Straight from the motor, this wheel takes the first reduction in a small servo. 1,500 a year. Heights in mm from the thrust face on which its gear runs.

- Motor pinion: 8 teeth, module 0.3, 25°, shift +0.4, at 7.8 centres, teeth from −0.4 to 1.1. The motor's nose has 0.03 play in its pilot, and the pilot may lie anywhere in a 0.04 zone.
- The wheel is to be joined to an 11-tooth pinion, module 0.3, shift +0.5, whose teeth are turned down to 3.6 from height 0 to 0.9.
- The deck lies at −0.2, and another wheel passes above at 1.1.
- The output shaft's 6.6 hub stands 10.2 from the axis.
- Motor torque 0.0164 N m at stall; up to about 6,000 rpm at the wheel; grease.

From the centres, 2 × 7.8 / 0.3 − 8 gives 44 teeth. With a shift of −0.4 the tip is 13.56 mm, which passes the output hub by 0.12 mm, so there is no room for a larger wheel.

It is 0.9 mm thick, as long as the pinion's turned-down end, and keeps 0.2 mm from the deck and from the wheel above. The tooth load is only 0.0164 / 0.0012 = 14 N, so a narrow face is enough. Case-hardened 16MnCr5 is there for wear at motor speed.

The motor's position isn't exact, so 0.03 mm is taken off the thickness of each tooth. Otherwise the mesh could bind when the nose sits toward the wheel.

The middle is broached to the pinion's tooth form and pressed on, 0.02 mm tight on the tips. A countersink on top guides the pinion in.

CAD program (CadQuery, mm):

```python
"""First wheel."""

import math
import cadquery as cq

FINE_BREAK = 0.1
BACKLASH, MOTOR_BACKLASH = 0.008, 0.03  # off each tooth; the first wheel's also takes up the play of the motor's nose


class Gear:
    def __init__(self, module, teeth, shift, addendum, backlash=BACKLASH):
        self.module = module
        self.teeth = teeth
        self.shift = shift
        self.addendum = addendum
        self.backlash = backlash


FIRST_WHEEL = Gear(0.3, 44, -0.4, 1, MOTOR_BACKLASH)
FIRST_PINION = Gear(0.3, 11, 0.5, 0.8)
PRESSURE_ANGLE = 25


def tip_d(gear):
    return gear.module * (gear.teeth + 2 * gear.addendum + 2 * gear.shift)


def root_d(gear):
    return gear.module * (gear.teeth - 2.5 + 2 * gear.shift)


class Stub:
    def __init__(self, d, pilot, length):
        self.d = d
        self.pilot = pilot
        self.length = length


FIRST_STUB = Stub(3.6, 3, 0.9)
PRESS = 0.02


def polar(r, degrees):
    return r * math.cos(math.radians(degrees)), r * math.sin(math.radians(degrees))


def flank(gear, radii, backlash):
    """Points of an involute flank, as radius and half the tooth's angle there."""
    angle = math.radians(PRESSURE_ANGLE)
    pitch_r = gear.module * gear.teeth / 2
    base_r = pitch_r * math.cos(angle)
    half = (gear.module * (math.pi / 2 + 2 * gear.shift * math.tan(angle)) - backlash) / 2 / pitch_r + math.tan(angle) - angle
    rolls = [math.acos(min(base_r / r, 1)) for r in radii]
    return [(r, math.degrees(half - math.tan(a) + a)) for r, a in zip(radii, rolls)]


def teeth_plan(gear):
    """A spur gear with one tooth on +X."""
    root, tip, step = root_d(gear) / 2, tip_d(gear) / 2, 360 / gear.teeth
    middle = (root + tip) / 2
    (_, foot), (_, waist), (_, crest) = flank(gear, [root, middle, tip], gear.backlash)
    plan = cq.Workplane("XY").moveTo(*polar(root, -foot))
    for k in range(gear.teeth):
        a = k * step
        plan = (
            plan.threePointArc(polar(middle, a - waist), polar(tip, a - crest))
            .threePointArc(polar(tip, a), polar(tip, a + crest))
            .threePointArc(polar(middle, a + waist), polar(root, a + foot))
            .threePointArc(polar(root, a + step / 2), polar(root, a + step - foot))
        )
    return plan.close()


def socket_outline(pinion, stub):
    """The broached hole of a wheel: the pinion's stub teeth, tight on their tips."""
    inner, outer, step = stub.pilot / 2, (stub.d - PRESS) / 2, 360 / pinion.teeth
    side = flank(pinion, [inner, (inner + outer) / 2, outer], backlash=0)
    tooth = [(r, -a) for r, a in side] + [(outer, 0)] + side[::-1] + [(inner, step / 2)]
    return [polar(r, k * step + a) for k in range(pinion.teeth) for r, a in tooth]


def lead_in(d, z, size):
    """The chamfer of the mouth of a hole that opens upward at z."""
    return cq.Solid.makeCone(d / 2, d / 2 + size, size, pnt=cq.Vector(0, 0, z - size))


gear = FIRST_WHEEL
face = FIRST_STUB.length
on = FIRST_PINION
stub = FIRST_STUB

socket = cq.Workplane("XY").polyline(socket_outline(on, stub)).close().extrude(stub.length)

result = (
    teeth_plan(gear)
    .extrude(face)
    .cut(socket)
    .cut(lead_in(stub.pilot - FINE_BREAK, stub.length, (stub.d - stub.pilot) / 2 + FINE_BREAK))
)
```
